The robot's eyes shine through a blue visor mounted inside its face; this note covers the visor. Measure from the head's vertical axis at ear height, with the face toward -y.

The face is a white ABS shell, 1.8 mm thick and turned about that axis. Its outer radius is 28.8 at z -12.3, 29.5 at z -3.3, 29.1 at z 4.7 and 27.7 at z 11.7. Its window is about 48 wide and runs from z -11.6 to 7.2. Studs of about 2 mm point backward at x ±9, z -15.1 and at x 0, z 11.1; their heads will form at y -22 and -22.6.

Two 3 mm lamps with 3.8 mm flanges come in from behind at x ±12.5, z -1.3, pointing forward, flanges at about y -15. The visor must hold them, and a poking finger or a fall must not push it out. We need 200,000 a year.

A poke from outside pushes the visor inward, where only the stud heads and the glue hold it. A fall can throw it forward, so it should lie behind the window and be larger than it. I give it the shape of the shell's inner face, 0.05 mm clear, and a thickness of 1.45 mm. It overlaps the window by about 1.9 mm above and 1.7 mm below, and runs back to y -10.5 at the sides. The sheet has no step of its own at the window's edge, so the blue face stays one smooth curve.

The material is clear blue ABS, injection moulded with both faces polished. It takes the same solvent glue as the ABS shell, which backs up the studs.

Three small ears carry 2.2 mm holes, with flat 4.2 mm seats for the stud heads. Two sockets stand on the inner face, bored 3.18 mm for the lamps. They stop at the skin, so nothing pierces the visible front. The 3 mm lamps sit loose in these bores, so a drop of glue at each flange holds them.

The part in CadQuery (millimetres):

```python
"""Visor. Lies on the inner face of the helmet, the shell that the brief calls the face; two sockets hold the lamps behind the eyes.
z counts from the floor under the robot: the brief's datum, ear height, is at HEAD_Z."""

import math
import cadquery as cq

WALL = 1.8
HELMET = ((108.2, 0), (108.3, 6), (108.5, 12.5), (109.1, 17.3), (110.7, 21.5), (113.5, 24.6), (117.7, 27), (125, 28.8), (134, 29.5), (142, 29.1), (149, 27.7), (156, 24.5),
          (161, 20.3), (165.5, 13.3), (168, 6), (168.7, 0))  # z, radius
HEAD_Z = 137.3
DRAFT = 0.6
STUD_D = 2
VISOR_BAND, VISOR_END_Y = (124.2, 146.2), -10.5
VISOR_STUDS = ((-9, 122.2, -22), (9, 122.2, -22), (0, 148.4, -22.6))  # x, z, y under the head
EYE_LAMP = (12.5, 136, -16)  # x, z, y of the socket's mouth


def meridian(profile, inset, count=20):
    """Points of a turned form's outline (place along the axis, radius), drawn in by inset."""
    curve = cq.Edge.makeSpline([cq.Vector(*p) for p in profile])
    spots = [(curve.positionAt(k / count), curve.tangentAt(k / count)) for k in range(count + 1)]
    return [(p.x + inset * t.y, max(p.y - inset * t.x, 0) if p.y > 1e-6 else 0) for p, t in spots]


def helmet(inset):
    outline = [(r, z) for z, r in meridian(HELMET, inset)]
    return cq.Workplane("YZ").spline(outline).close().revolve(360, (0, 0), (0, 1))


def y_rod(x, z, diameter, y0, y1):
    return cq.Workplane("XZ", origin=(x, y0, z)).circle(diameter / 2).extrude(y0 - y1)


def y_cone(x, z, diameter, y0, y1, draft):
    length = y0 - y1
    end_radius = diameter / 2 + length * math.tan(math.radians(draft))
    return cq.Workplane(obj=cq.Solid.makeCone(diameter / 2, end_radius, length, cq.Vector(x, y0, z), cq.Vector(0, -1, 0)))


def y_block(xs, zs, ys, draft):
    width, height, depth = xs[1] - xs[0], zs[1] - zs[0], ys[1] - ys[0]
    growth = 2 * depth * math.tan(math.radians(draft))
    return (
        cq.Workplane("ZX", origin=(sum(xs) / 2, ys[0], sum(zs) / 2))
        .rect(height, width)
        .workplane(offset=depth)
        .rect(height + growth, width + growth)
        .loft(ruled=True)
    )


def span(middle, half):
    return middle - half, middle + half


blank = y_block((-30, 30), VISOR_BAND, (-32, VISOR_END_Y), 2)
for x, z, _ in VISOR_STUDS:
    zs = (z - 2.8, z + 5) if z < HEAD_Z else (z - 5, z + 2.8)
    blank = blank.union(y_block(span(x, 2.8), zs, (-32, -14), 2).edges("not #Y").fillet(2.4))

room = helmet(WALL + 1.5)
lamp_x, lamp_z, lamp_y = EYE_LAMP
for x in (lamp_x, -lamp_x):
    socket = y_cone(x, lamp_z, 5.1, lamp_y, -32, 2 * DRAFT).cut(y_cone(x, lamp_z, 3.18, lamp_y + 1, -33, -DRAFT))
    room = room.cut(socket)
for x, z, y in VISOR_STUDS:
    room = room.cut(y_rod(x, z, 4.2, y, -32))

visor = helmet(WALL + 0.05).intersect(blank).cut(room)
for x, z, y in VISOR_STUDS:
    visor = visor.cut(y_rod(x, z, STUD_D + 0.2, y + 1, -32))

result = visor
```
